An inductive switch must notice when a lift carriage comes to the bottom of its stroke, and this piece on the carriage is its target. The switch is a block 56 mm wide, 22 mm high and 28 mm deep, which senses steel up to 8 mm from its side. Heights count from the top of the carriage's forks. At the end of the stroke the switch lies between 42 and 20 mm below that level. The front face of the carriage's steel plate lies 12 mm ahead of the switch's back; the plate's lower edge is at −30 mm, and an opening 64 mm wide lets it come down over the switch. Nothing may hang below −41 mm, or it would strike a shelf. Sideways the carriage wanders by about 1 mm. The yearly need is 300.

The target has to pass beside the switch, not meet it, so that an overrun does no harm. A small flag on the carriage plate, at the edge of the opening, runs past the switch's side with a 4 mm gap. With 1 mm of wander the gap stays between 3 and 5 mm, inside the 8 mm range.

The flag reaches 16 mm forward and covers heights from −40 to −10 mm. It meets the switch over the last 20 mm of the stroke, and its lower end stays 1 mm inside the limit set by the shelf. The upper 20 mm lie against the plate and are welded there.

Any inductive switch sees mild steel well, so it is laser-cut from 6 mm S235, thick enough to weld without warping and to survive a knock. The two front corners are rounded to 3 mm.

The model, in CadQuery:

```python
"""Limit vane, drawn lying flat: y is the height from the top of the forks, and x runs backward, with the switch's back at STEP_X and the front face of the carriage's plate at CAR_X."""

import cadquery as cq

STEP_X = 220
CAR_X = 208
CAR_T = 6
LIMIT_BLOCK = (56, 22, 28)
VANE_Z = (-40, -10)  # lower and upper end; below -41 it would strike a shelf

x0 = STEP_X - LIMIT_BLOCK[2]

vane = (
    cq.Workplane("XY", origin=(x0, VANE_Z[0], 0))
    .box(CAR_X - x0, VANE_Z[1] - VANE_Z[0], CAR_T, centered=False)
    .faces("<X")
    .edges("|Z")
    .fillet(3)
)

result = vane
```
